A 5 V regulator in a home computer sheds up to 3.6 W, in a room at up to 35 °C. It needs a cooler; 100,000 a year.

Take the regulator's M3 screw as origin: x forward, y toward the middle of the case, z up from the tops of two ABS bosses that carry the cooler. The bosses take 2.9 mm screws at (−23,7) and (83,7), and must stay well below 90 °C, where ABS softens. The regulator, in a TO-220 package, lies flat with its leads toward +y.

The case's side wall is at y −13, with vents in it, and more air comes up through the floor. The main board begins at y 30. A keyboard hangs over everything from y −2.5 inward and from x 7 forward, 12 mm above the bosses at x 94 and higher to the rear. Beside it there are 28 mm of height, behind it over 45 mm.

Surface is what counts, and over most of the length the only height is in the narrow gap between keyboard and side wall. So the cooler is an angle: a web 32 mm wide lies under the keyboard, and a flange 27 mm high stands up in the gap, beside the vents.

At 124 mm long, both faces together give 2 × 124 × 57.3 = 14,200 mm². With 10 W/m²K, 3.6 W raises it about 25 K above the air round it. Even if that air reaches 50 °C, the plate averages about 75 °C. It is about 10 K cooler at its front end than at the regulator, so the rear boss sees about 80 °C and the front one about 70 °C. This has to be measured.

I use 1.5 mm aluminium, which spreads the heat from a single screw point along the plate. It is stamped, bent once with a radius equal to its thickness, and anodised black, because a bare surface would radiate far less. Three 3.4 mm holes take the regulator and the two boss screws. The regulator sits toward the rear, just behind the keyboard, where it has height to spare.

CAD program (FreeCAD, mm):

```python
"""Heat plate. Black, to shed the regulator's 2.5 W (3.6 W at most) and stay cool enough for the ABS bosses under its ends.

Origin: halfway along the plate, in the flange's middle plane, level with the boss tops; x to the rear, y toward the side wall.
The regulator's screw is at (32, -9) here. HEAT_X, HEAT_Y, REGULATOR_AT and HEAT_SCREWS are places in the case's own frame, x to the right and y to the rear."""

import FreeCAD as App
import Part
from FreeCAD import Vector

CLEAR = 3.4
HEAT_T, HEAT_L, HEAT_Y, HEAT_X, HEAT_W, HEAT_H = 1.5, 124, 143, -180, 32, 27
REGULATOR_AT = (-171, 175)
HEAT_SCREWS = [(-164, 92), (-164, 198)]
HEAT_SECTION = [
    (-HEAT_W, 0),
    (HEAT_T / 2, 0),
    (HEAT_T / 2, HEAT_H),
    (-HEAT_T / 2, HEAT_H),
    (-HEAT_T / 2, HEAT_T),
    (-HEAT_W, HEAT_T),
]

HEAT_HOLES = [(y - HEAT_Y, HEAT_X - x) for x, y in (REGULATOR_AT, *HEAT_SCREWS)]


def nearest_edge(shape, point):
    return min(shape.Edges, key=lambda e: e.CenterOfMass.distanceToPoint(point))


points = [Vector(-HEAT_L / 2, y, z) for y, z in HEAT_SECTION]
section = Part.Face(Part.makePolygon(points + points[:1]))
plate = section.extrude(Vector(HEAT_L, 0, 0))

# Bend: inner radius HEAT_T, outer radius one thickness more
plate = plate.makeFillet(HEAT_T, [nearest_edge(plate, Vector(0, -HEAT_T / 2, HEAT_T))])
plate = plate.makeFillet(2 * HEAT_T, [nearest_edge(plate, Vector(0, HEAT_T / 2, 0))])

holes = [Part.makeCylinder(CLEAR / 2, 6, Vector(x, y, -3)) for x, y in HEAT_HOLES]

result = plate.cut(holes)
Part.show(result)
```
